This is the top of the first 2,000 mm of a gantry's right-hand runway. It carries a guide rail and a drive rack. Twelve a year. Datum: the rail's centre line and the front end.

- Below: a 10 mm upright web on the centre line. The next section butts against the rear end.
- Rail: 34 wide, M8 screws every 80 mm from 100 mm; it runs on over the rear joint. 17 mm of rail lies under each screw head.
- Rack: 29 wide, from 46 to 75 mm inward. Five M8 screws, 55 mm inward, every 250 mm from 875 mm; again 17 mm under the heads.
- A locating strip fills the 29 mm between rail and rack.
- A switching strip, 62 mm outward, has M6 screws at 895 and 1,395 mm.
- Each of two guide blocks presses with 3.2 kN; the rack pushes with 3.6 kN.
- Rail and rack need one common, straight height. Rail and rack screws are 30 mm long.

The rail and rack must share one height after welding, which bends any long flat. So I saw the flange from bright S235 bar, 150 × 20 mm, and leave the accurate work until the section is welded and straightened.

Only two lanes are then ground, 0.5 mm deep: from 20 mm outward to 17 mm inward for the rail, and from 46 to 75 mm for the rack. The land between them stays at full height and takes the locating strip. The outer margin also stays as it is, since the switching strip needs no accuracy.

The 150 mm width puts the flange's edge flush with the tips of the rack's teeth at 75 mm.

A 30 mm screw with 17 mm under its head reaches 13 mm into the steel, 1.6 times its diameter. The 19.5 mm left after grinding holds that. The rack's threads go right through; the web closes the rail's from below, so their chips must be blown out.

The part in build123d (millimetres):

```python
"""Front top flange. The origin lies on the underside, on the rail's centre line and midway between the ends; x runs inward, and the front end lies at y = +1000."""

import math
from build123d import *

GROUND = 0.5  # comes off the top, in the rail's and the rack's lanes only
RAIL_35 = dict(w=34, h=29, screw=8, head=14, sunk=12, pitch=80)
X_MESH = dict(module=10 / math.pi, teeth=24, face=28, bar=29, screw=8, head=14, sunk=12, edge=9, pitch=250)
X_RACK_TEETH = 150
RUNWAY_START = -4300
SECTIONS = (2000, 5000, 5000, 4000)
RUNWAY_L = sum(SECTIONS)
SECTION_ENDS = [RUNWAY_START + sum(SECTIONS[:k]) for k in range(len(SECTIONS) + 1)]
FLANGE_W = 150
TOP_FLANGE_T = 20
X_SEAT_OUT = 20
X_RAIL_L, X_RAIL_COUNT, X_RAIL_START = 2640, 6, 60  # no joint of a rail or rack lies on a splice
X_RACK_L, X_RACK_COUNT, X_RACK_START = X_RACK_TEETH * math.pi * X_MESH["module"], 10, 750
X_RAIL_Y = [RUNWAY_START + X_RAIL_START + (k + 0.5) * X_RAIL_L for k in range(X_RAIL_COUNT)]
X_RACK_Y = [RUNWAY_START + X_RACK_START + (k + 0.5) * X_RACK_L for k in range(X_RACK_COUNT)]
X_LAND = (RAIL_35["w"] / 2, FLANGE_W / 2 - X_MESH["bar"])  # carries the shoulder between rail and rack
X_RACK_SCREWS = FLANGE_W / 2 - X_MESH["bar"] + X_MESH["edge"]
X_BUFFER = (80, 120)
RUNWAY_EARTH = (55, 4045)
X_CAM, X_CAM_OUT, X_CAM_SCREWS = (700, 20, 30), 62, 500
LOW_BAR = (100, 900)
X_DRIVE_Y = 245
BRIDGE_W = 250
FACE_Y = 400
BRIDGE_Y = FACE_Y + BRIDGE_W / 2
X_RANGE = (RUNWAY_START + X_BUFFER[1] + LOW_BAR[1] / 2 - BRIDGE_Y, RUNWAY_START + RUNWAY_L - X_BUFFER[1] - LOW_BAR[1] / 2 - BRIDGE_Y)
CAM_LAP = 20  # a cam still covers its switch at the buffer
X_CAM_Y = [BRIDGE_Y + X_DRIVE_Y + end - way * (X_CAM[0] / 2 - CAM_LAP) for way, end in zip((-1, 1), X_RANGE)]
HANGING = (Align.CENTER, Align.CENTER, Align.MAX)


def pair(gap):
    return (-gap / 2, gap / 2)


def row(length, pitch):
    """As many places as fit into a length, about its middle."""
    count = round(length / pitch)
    return [(k - (count - 1) / 2) * pitch for k in range(count)]


def holes(points, d):
    """Round holes in the sketch that is being drawn."""
    with Locations(*points):
        Circle(d / 2, mode=Mode.SUBTRACT)


def ground_lanes(lanes, length, top):
    """Takes the grinding stock off a flat, in lanes (from, to) that run along y."""
    for near, far in lanes:
        with Locations(((near + far) / 2, 0, top)):
            Box(far - near, length, GROUND, align=HANGING, mode=Mode.SUBTRACT)


X_LANES = [(-X_SEAT_OUT, X_LAND[0]), (X_LAND[1], FLANGE_W / 2)]
section = 0
side = 1

start, end = SECTION_ENDS[section:section + 2]

def within(points):
    return [(x, side * ((start + end) / 2 - y)) for x, y in points if start < y < end]

fittings = within([(-X_CAM_OUT, mid + y) for mid in X_CAM_Y for y in pair(X_CAM_SCREWS)] + [(-RUNWAY_EARTH[0], RUNWAY_EARTH[1])])
with BuildPart() as flat:
    with BuildSketch():
        Rectangle(FLANGE_W, end - start)
        holes(within((0, mid + y) for mid in X_RAIL_Y for y in row(X_RAIL_L, RAIL_35["pitch"])), RAIL_35["screw"])
        holes(within((X_RACK_SCREWS, mid + y) for mid in X_RACK_Y for y in row(X_RACK_L, X_MESH["pitch"])), X_MESH["screw"])
        if side > 0 and fittings:
            holes(fittings, 6)
    extrude(amount=TOP_FLANGE_T)
    ground_lanes(X_LANES, end - start, TOP_FLANGE_T)

result = flat.part
```
